A small plate decides whether a spring turns a puller's two drive fingers into the ratchet or lifts them out.

Datum: the fingers' pivot, y up the handle, fingers lifted, z = 0 on the far finger's inner face. The plate turns on a 14 mm tube, in a 2.3 mm gap between that face and a 19 mm collar. The finger, behind z = 0, has a notch open downwards from x = -7.9 to 2.5, its roof near y = -13. The spring, of 1.4 mm wire, pulls from (0, 88); the user shifts its lower hook by finger.

The fingers turn 28 degrees anticlockwise into mesh. To wind, the plate should stand about 19 degrees further round than they do. To let out, it must press a release pad at z = 2 to 15, whose near end closes from 39 to 28 mm from the pivot late in the stroke. Only the spring loads it. 50,000 a year, outdoors.

The spring changes its effect when its line passes to the other side of the pivot, so the plate has a bent slot with a resting place at each end. At (-6, 21) the spring pulls 7.9 mm to one side and lifts the fingers. At (16.5, 6.5) it pulls on the other side, and still has about 7.9 mm of lever when plate and fingers have turned their full 47 degrees. The slot is 2.5 mm wide for the 1.4 mm wire.

A tab 5 mm wide is folded into the finger's notch. The 5.4 mm left over is the 19 degrees of lost motion.

An arm reaches about 39 mm from the pivot, just enough to land on the release pad. It is cranked by 9 degrees, which brings its end some 3.5 mm away from the finger and over the pad.

Spring load alone allows 2 mm DC01, stamped and folded in a progressive die and zinc plated. The pivot hole is 14.3 mm.

The part in FreeCAD (millimetres):

```python
"""Selector plate."""

from math import cos, radians, sin, tan

import FreeCAD as App
import Part
from FreeCAD import Vector

PLAY = 0.3
FORK = 43
TAB_FROM = -7.9
TAB_TO = -2.9
TAB_Y = -15
TAB_LAP = 4
TUBE_D = 14
SELECTOR_T, SELECTOR_R = 2, 1
SELECTOR = [(10, -12, 10), (22.6, 8.6, 4.2), (14.6, 11.6, 5), (8.6, 17.4, 7), (0.2, 18.5, 2), (-4, 27, 3.5), (-14, 20, 3), (-11.5, -2, 4)]
NOSE, NOSE_KNEE, NOSE_CRANK = (-52.4, -12, 2), -16, 9  # the selector's arm lies beside the far finger, cranked clear of the wheel
SLOT, SLOT_W = [(-6, 21), (-2.5, 14.5), (6.5, 13.3), (12, 8), (16.5, 6.5)], 2.5


def polar(r, angle, at=(0, 0)):
    return at[0] + r * cos(radians(angle)), at[1] + r * sin(radians(angle))


def prism(points, along):
    """The closed polygon through points, extruded along a vector."""
    return Part.Face(Part.makePolygon(points + points[:1])).extrude(along)


def fillet_at(body, point, radius):
    """Round the edge whose middle is nearest to point."""
    edge = min(body.Edges, key=lambda e: e.CenterOfMass.distanceToPoint(point))
    return body.makeFillet(radius, [edge])


def outline(corners):
    """The prism inside corners (x, y, radius)."""
    body = prism([Vector(x, y, -FORK) for x, y, _ in corners], Vector(0, 0, 2 * FORK))
    for x, y, radius in corners:
        body = fillet_at(body, Vector(x, y, 0), radius)
    return body


def rounded_path(points, radius):
    """The open wire through points, its inner corners rounded."""
    edges = []
    start = points[0]
    for before, corner, after in zip(points, points[1:], points[2:]):
        back = (before - corner).normalize()
        ahead = (after - corner).normalize()
        half = back.getAngle(ahead) / 2
        first = corner + back * (radius / tan(half))
        middle = corner + (back + ahead).normalize() * (radius / sin(half) - radius)
        last = corner + ahead * (radius / tan(half))
        edges.append(Part.LineSegment(start, first).toShape())
        edges.append(Part.Arc(first, middle, last).toShape())
        start = last
    edges.append(Part.LineSegment(start, points[-1]).toShape())
    return Part.Wire(edges)


def selector_plate(nose=NOSE):
    path = rounded_path([Vector(x, y, 0) for x, y in SLOT], SLOT_W)
    slot = Part.Face(path.makeOffset2D(SLOT_W / 2).Wires[0])
    slot.translate(Vector(0, 0, -2 * SELECTOR_T))
    slot = slot.extrude(Vector(0, 0, 4 * SELECTOR_T))
    tube = Part.makeCylinder((TUBE_D + PLAY) / 2, 2 * FORK, Vector(0, 0, -FORK))
    return outline([nose, *SELECTOR]).cut(tube).cut(slot)


# the cranked strip, seen from the side
mitre = SELECTOR_T / 2 * tan(radians(NOSE_CRANK / 2))
under, over = (NOSE_KNEE - mitre, 0), (NOSE_KNEE + mitre, SELECTOR_T)
side = [
    (FORK, 0),
    under,
    polar(FORK, 180 - NOSE_CRANK, under),
    polar(FORK, 180 - NOSE_CRANK, over),
    over,
    (FORK, SELECTOR_T),
]
strip = prism([Vector(x, -FORK, z) for x, z in side], Vector(0, 2 * FORK, 0))
strip = fillet_at(strip, Vector(over[0], 0, over[1]), SELECTOR_R)
strip = fillet_at(strip, Vector(under[0], 0, under[1]), SELECTOR_R + SELECTOR_T)

# the tab, bent down over the edge
tab_x = (TAB_FROM + TAB_TO) / 2
outside, inside = TAB_Y - SELECTOR_T / 2, TAB_Y + SELECTOR_T / 2
profile = [
    (TAB_Y + 2 * SELECTOR_T, 0),
    (TAB_Y + 2 * SELECTOR_T, SELECTOR_T),
    (outside, SELECTOR_T),
    (outside, -TAB_LAP),
    (inside, -TAB_LAP),
    (inside, 0),
]
tab = prism([Vector(TAB_FROM, y, z) for y, z in profile], Vector(TAB_TO - TAB_FROM, 0, 0))
tab = fillet_at(tab, Vector(tab_x, inside, 0), SELECTOR_R)
tab = fillet_at(tab, Vector(tab_x, outside, SELECTOR_T), SELECTOR_R + SELECTOR_T)

result = strip.common(selector_plate()).fuse(tab).removeSplitter()
Part.show(result)
```
